Six feet carry the deck of a 3.6 kg indoor drone when it lands. Design one that suits all six places. Take the centre of its 3.2 mm hole, on the underside of the 3 mm deck plate, as the datum. The foot must reach 14 mm down, level with soft bumpers elsewhere on the frame. The closest neighbour is a sensor screw, its head 5.7 mm across, centred 13.8 mm away. At two places a window in the plate begins 9 mm from the hole. A hard landing puts 30 N on each foot, straight up. Floors may be smooth or delicate, so no metal may touch them. M3 hardware is used throughout the frame. Plan for 600 a year.

A foot that spares the floor and softens a landing should be elastic, so this is TPU. At 600 a year, a plain two-part mould is worth having, and a turned shape keeps it simple: parted and gated at the wide face, with 1° of draft on the shoulder and in the bore.

The base is 20 mm across. That stays clear of the sensor screw and overhangs the window by only 1 mm at two places. From there the foot tapers to 12 mm at its tip, 14 mm down. An 8.5 mm bore runs up to a 4 mm floor with a 3.4 mm hole. An M3 button head, 1.65 mm high, then sits more than 8 mm above the ground.

Just behind the rounded tip the ring has about 65 mm² of section, so 30 N gives about 0.5 MPa. The screw clamps soft material, so its nut should be a locking one, drawn up only until the foot seats.

The model, in CadQuery:

```python
"""Skid, drawn upside down: the origin is the datum on the plate's underside, and +Z points down to the floor."""

import math
import cadquery as cq

DRAFT = 1
SKID_D, SKID_TIP_D, SKID_H, SKID_EDGE, SKID_BORE = 20, 12, 14, 3.5, 8.5
SKID_BLEND, SKID_TIP_R = 6, 0.6
SKID_FLOOR, PLASTIC_CLEAR = 4, 3.4  # its lock nut is drawn up only until seated

lean = math.tan(math.radians(DRAFT))
shoulder, tip = (SKID_D / 2 - lean * SKID_EDGE, SKID_EDGE), (SKID_TIP_D / 2, SKID_H)
profile = (
    cq.Sketch()
    .polygon([
        (PLASTIC_CLEAR / 2, 0), (SKID_D / 2, 0), shoulder, tip, (SKID_BORE / 2, SKID_H),
        (SKID_BORE / 2 - lean * (SKID_H - SKID_FLOOR), SKID_FLOOR), (PLASTIC_CLEAR / 2, SKID_FLOOR),
        (PLASTIC_CLEAR / 2, 0),
    ])
    .vertices(cq.selectors.NearestToPointSelector((*shoulder, 0)))
    .fillet(SKID_BLEND)
    .reset()
    .vertices(">Y")
    .fillet(SKID_TIP_R)
    .reset()
)
skid = cq.Workplane("XZ").placeSketch(profile).revolve(360, (0, 0, 0), (0, 1, 0))

result = skid
```
